A two-finger gripper opens and closes by one small gear between two toothed bars, which move in opposite directions. Design the gear; the bars' teeth will be cut to match it.

Datum: the gear's axis, with heights from the slideway's floor.
- Shaft: hexagonal, 4.96 mm across flats, from 0.5 to 7.5 mm high. Below that it is round, 6 mm in diameter, which leaves a shoulder at 0.5 mm. It gives 1 N m, and 1.5 N m at its peak.
- Slideway: 8 mm high under a steel cover strip. Its side walls are 13.5 mm either side of the axis. Each bar needs at least 5 mm of solid metal behind its teeth.
- Each finger travels 30 mm and must press with at least 50 N after friction.
- Less than one turn for the full travel.
- Indoor use, light grease, frequent reversing.
- Quantity: 100 a year.

Force asks for a small gear, and travel in one turn for a large one. Thirty millimetres in under a turn needs a pitch radius above 4.8 mm; 50 N from 1 N m shared by two bars needs it below 10. I take module 0.8 with 16 teeth, a radius of 6.4 mm. Each bar then gets 1 / (2 × 0.0064) = 78 N before friction, and full travel is 269°. The bars keep about 6 mm behind their teeth.

The gear is 7 mm wide, 0.5 mm clear of floor and strip. It stands on the shaft's shoulder and is glued to the hexagon, so that it can't climb to the strip or rock in its 0.04 mm of play at each reversal. At peak torque a tooth carries 117 N, about 70 MPa at its root, which C45 takes without hardening.

It is turned, broached with a 5 mm hexagon and hobbed. About 2.5 mm of metal remains between the hexagon's corners and the tooth roots. The teeth are cut 0.06 mm thin to give some backlash.

CAD program (CadQuery, mm):

```python
"""Pinion. Its axis is z; z = 0 lies 28 mm below the slideway's floor, so the gear reaches from z = 28.5 to 35.5."""

import math
import cadquery as cq

GAP = 0.5
GRIPPER_L = 36
SLIDE_Z = 28
MODULE = 0.8
PINION_TEETH = 16
PINION_HEX = 5

PITCH_R = MODULE * PINION_TEETH / 2
PRESSURE_ANGLE, BACKLASH = math.radians(20), 0.06


def make_pinion():
    base, root, tip = PITCH_R * math.cos(PRESSURE_ANGLE), PITCH_R - 1.25 * MODULE, PITCH_R + MODULE
    involute = lambda r: math.tan(math.acos(min(base / r, 1))) - math.acos(min(base / r, 1))
    half = lambda r: (math.pi * MODULE / 2 - BACKLASH) / (2 * PITCH_R) + involute(PITCH_R) - involute(r)
    radii = [root, *[base + (tip - base) * k / 4 for k in range(5)]]
    flank = [(r, -half(r)) for r in radii] + [(r, half(r)) for r in radii[::-1]]
    points = [
        (r * math.cos(a + 2 * math.pi * k / PINION_TEETH), r * math.sin(a + 2 * math.pi * k / PINION_TEETH))
        for k in range(PINION_TEETH)
        for r, a in flank
    ]
    return (
        cq.Workplane("XY", origin=(0, 0, SLIDE_Z + GAP))
        .polyline(points)
        .close()
        .moveTo(0, 0)
        .polygon(6, PINION_HEX / math.cos(math.pi / 6))
        .extrude(GRIPPER_L - SLIDE_Z - 2 * GAP)
    )


result = make_pinion()
```
